Needed: the joint between a drone's leg and its skid, 300 a year.

Measure from the skid's axis at its middle, z up along the leg.
- The leg is a laminate tube, 18 mm outside and 16 mm inside. Its cut end stands at z = 10.
- The skid, a 15 mm laminate tube, passes through at right angles and continues on both sides.
- Both tubes have a 2 mm dowel hole in the side that faces the aircraft: the leg's at z = 23, the skid's at z = 0.
- The leg leans 16.2 degrees from upright. The ground is 11 mm below the skid's axis.

A hard landing pushes up on the skid with 106 N. The tubes may not be weakened by further holes. Expect wet grass, mud and knocks, and keep it light.

Of the 106 N, about 102 N runs along the leg and 30 N across it. The cross force tries to peel the leg out of its socket, so I hold the tube from both sides: in an 18.4 mm socket, 18 mm deep, and on a 15.6 mm spigot that reaches 40 mm up inside it. Both faces are bonded.

The spigot is hollowed to a cone towards its tip. It grows more flexible there, so the load doesn't enter the tube at one sharp edge.

Socket, inner spigot and cross bore in one piece would be awkward to machine and too few to mould. Laser-sintered PA12 makes them in one go and stands knocks.

The skid's sleeve is 44 mm long and 19.5 mm across, with 2 mm of wall, and stays 1.2 mm off the ground. A lofted body blends it into the socket. The dowel holes, 2.2 mm wide, fix both tubes against turning.

The part in CadQuery (millimetres):

```python
"""Tee. The strut is bonded between the socket and a spigot inside it."""

import cadquery as cq

PRINT_PLAY = 0.4
DOWEL_D = 2
DOWEL_PRINTED = DOWEL_D + PRINT_PLAY / 2
TUBE_WALL = 1
STRUT_D = 18
STRUT_FROM = 10
SKID_D = 15
TEE_D, TEE_H, TEE_L, TEE_SLEEVE_D = 22.5, 28, 44, 19.5
TEE_SPIGOT_L = 40
TEE_DOWEL_AT = 23
TEE_DOWEL, SKID_DOWEL = (-TEE_D / 2, 0, TEE_DOWEL_AT), (-TEE_SLEEVE_D / 2, 0, 0)


def rounded(wide, long, r, z):
    """The outline of a rounded rectangle at that height."""
    wire = cq.Workplane("XY", origin=(0, 0, z)).rect(wide, long).val()
    return wire.fillet2D(r, wire.Vertices())


TEE_DOWEL_DEPTH = 6.5

spigot, top = (STRUT_D - 2 * TUBE_WALL - PRINT_PLAY) / 2, STRUT_FROM + TEE_SPIGOT_L

body = cq.Solid.makeLoft([
    rounded(TEE_SLEEVE_D - 0.6, TEE_L - 6, 5, 0),
    rounded(TEE_D, TEE_D + 7, 9.5, STRUT_FROM - 1),
    rounded(TEE_D, TEE_D + 0.4, TEE_D / 2 - 0.2, TEE_H - 4),
])
sleeve = cq.Workplane("XZ").circle(TEE_SLEEVE_D / 2).extrude(TEE_L / 2, both=True)
collar = cq.Workplane("XY", origin=(0, 0, TEE_H - 4)).circle(TEE_D / 2 - 0.2).extrude(4)
tee = (
    cq.Workplane(obj=body)
    .union(sleeve)
    .union(collar)
    .copyWorkplane(cq.Workplane("XY", origin=(0, 0, TEE_H)))
    .cskHole(STRUT_D + PRINT_PLAY, STRUT_D + PRINT_PLAY + 0.6, 90, depth=TEE_H - STRUT_FROM)
)

tee = tee.union(
    cq.Workplane("XZ")
    .polyline([
        (0, STRUT_FROM),
        (spigot, STRUT_FROM),
        (spigot, top - 1),
        (spigot - 1, top),
        (spigot - 2, top),
        (2, TEE_H + 4),
        (0, TEE_H + 4),
    ])
    .close()
    .revolve(360, (0, 0, 0), (0, 1, 0))
)

for plane, y in (("ZX", TEE_L / 2), ("XZ", -TEE_L / 2)):
    tee = tee.copyWorkplane(cq.Workplane(plane, origin=(0, y, 0))).cskHole(
        SKID_D + PRINT_PLAY, SKID_D + 1.2, 90, depth=TEE_L
    )

for x, y, z in (TEE_DOWEL, SKID_DOWEL):
    tee = tee.cut(
        cq.Workplane("YZ", origin=(x - 1, y, z))
        .circle(DOWEL_PRINTED / 2)
        .extrude(TEE_DOWEL_DEPTH + 1)
    )

result = tee
```
